A pinion is held on its shaft by one M5 countersunk screw in the shaft's end. The screw needs something to pull against, and that is this part.

The pinion's lower face has a recess 21 mm in diameter and 5 mm deep. In the recess's floor is the 14 mm bore, with a keyway 5 mm wide reaching 9.3 mm from the axis. The shaft ends 0.5 mm short of that floor, inside the bore. The screw has a 90 degree head of 11.2 mm and is tightened to 7 kN.

Nothing may stand out of the recess, as the pinion runs 1 mm above a floor. The drive reverses constantly, and there is some grease and dust.

The clamping force has to cross from an 11.2 mm screw head to the ring of pinion outside its 14 mm bore. A turned disc does that. Free-cutting steel is enough: 7 kN on the ring that remains beside the keyway is about 60 MPa.

The disc is 20 mm in diameter, so it drops into the recess with 0.5 mm all round. It is 4 mm thick, which leaves 1 mm of the recess's depth free. The countersink takes the whole head flush and still leaves over 1 mm of straight 5.5 mm hole below the cone. As the shaft ends short, the disc presses on the pinion and never on the shaft.

Both rims have 0.5 mm chamfers, the seat is faced flat, and the part is blackened.

The model, in build123d:

```python
"""End washer."""

from build123d import *

CLEAR = {2: 2.4, 3: 3.4, 4: 4.5, 5: 5.5, 6: 6.6}
CSK_D = {5: 11.2}  # ISO 10642
LEAD_IN = 0.5
WASHER_D = 20
WASHER_T = 4


def outline(corners):
    """A face through corners (u, v) or (u, v, radius)."""
    with BuildSketch() as face:
        Polygon(*[c[:2] for c in corners], align=None)
        for u, v, *radius in corners:
            if radius:
                fillet(face.vertices().sort_by_distance((u, v, 0))[0], radius[0])
    return face.sketch


def turned(corners):
    """A half section (radius, z), ready to revolve about z."""
    return Plane.XZ * outline(corners)


rim, hole, c = WASHER_D / 2, CLEAR[5] / 2, LEAD_IN
with BuildPart() as washer:
    revolve(turned([(CSK_D[5] / 2, 0), (rim - c, 0), (rim, c), (rim, WASHER_T - c), (rim - c, WASHER_T),
                    (hole, WASHER_T), (hole, CSK_D[5] / 2 - hole)]), Axis.Z)

result = washer.part
```
